A planer's roller feed has a gear and a small chain sprocket joined as one wheel. This part is the fixed axle they turn on, standing on a swinging steel lever.

Measured outward from the lever's outer face:

- Lever: 5 mm thick, 12 mm reamed bore; its back slides on a side plate, so nothing may stand out there.
- Wheel: from 37.5 to 59 mm, on an 8 mm plain bearing 16 mm long, with a 2 mm washer outside it. It must turn freely at 147 rpm and stay on.
- Chain: pulls with 273 N at 39 mm. Its plates start at 35.3 mm and, being straight between their pins, come to 8.2 mm from the axis at the middle of each link.
- Gear teeth: 55 N at 52 mm.
- Dry, dusty surroundings; 4,000 a year.

Both pulls together bend the axle at the lever by at most 273 × 39 + 55 × 52 = 13.5 N m. An 18 mm body takes that at 24 MPa. It is turned from S355 bar, which welds well, because a fillet weld round the body is the simplest joint that can't work loose in a 5 mm plate.

An 11.95 mm spigot centres the axle in the bore before welding. It is 4.7 mm long, so it stays 0.3 mm below the lever's sliding back. Even alone it would carry the bending at 81 MPa.

The body stops 3 mm short of the wheel's end and steps down to a 12 mm collar. That leaves the chain's inner plates 2.2 mm of room, where the full body would foul them by 0.8.

The journal is 7.94 mm, for a running fit. A groove near its end takes a retaining clip, which leaves wheel and washer 0.2 mm of end play.

CAD program (CadQuery, mm):

```python
"""Gear axle. A spigot for the lever, a body, a thrust collar and the journal.

z points outward from the spigot's free end; the lever's outer face is at z = 4.7.
"""

import cadquery as cq

GEAR_L = 21.5
AXLE_CLIP = (6, 0.75, 2.8)
LEVER_T = 5
LEVER_BORES = (22, 12)
GEAR_AXLE = [(LEVER_BORES[1] - 0.05, LEVER_T - 0.3), (18, 34.4), (12, 3), (7.94, GEAR_L + 5)]


def length_of(steps):
    return sum(length for _, length in steps)


def stepped(steps, edge=0.5):
    """A shaft from its (diameter, length) steps; both ends are chamfered."""
    d, length = steps[0]
    shaft = cq.Workplane("XY").circle(d / 2).extrude(length)
    for d, length in steps[1:]:
        shaft = shaft.faces(">Z").workplane().circle(d / 2).extrude(length)
    return shaft.faces("<Z or >Z").edges().chamfer(edge)


def ring(outside, bore, height):
    return cq.Workplane("XY").circle(outside / 2).circle(bore / 2).extrude(height)


steps = GEAR_AXLE

clip_groove = ring(10, *AXLE_CLIP[:2]).translate((0, 0, length_of(steps) - AXLE_CLIP[2]))
axle = stepped(steps).cut(clip_groove)

result = axle
```
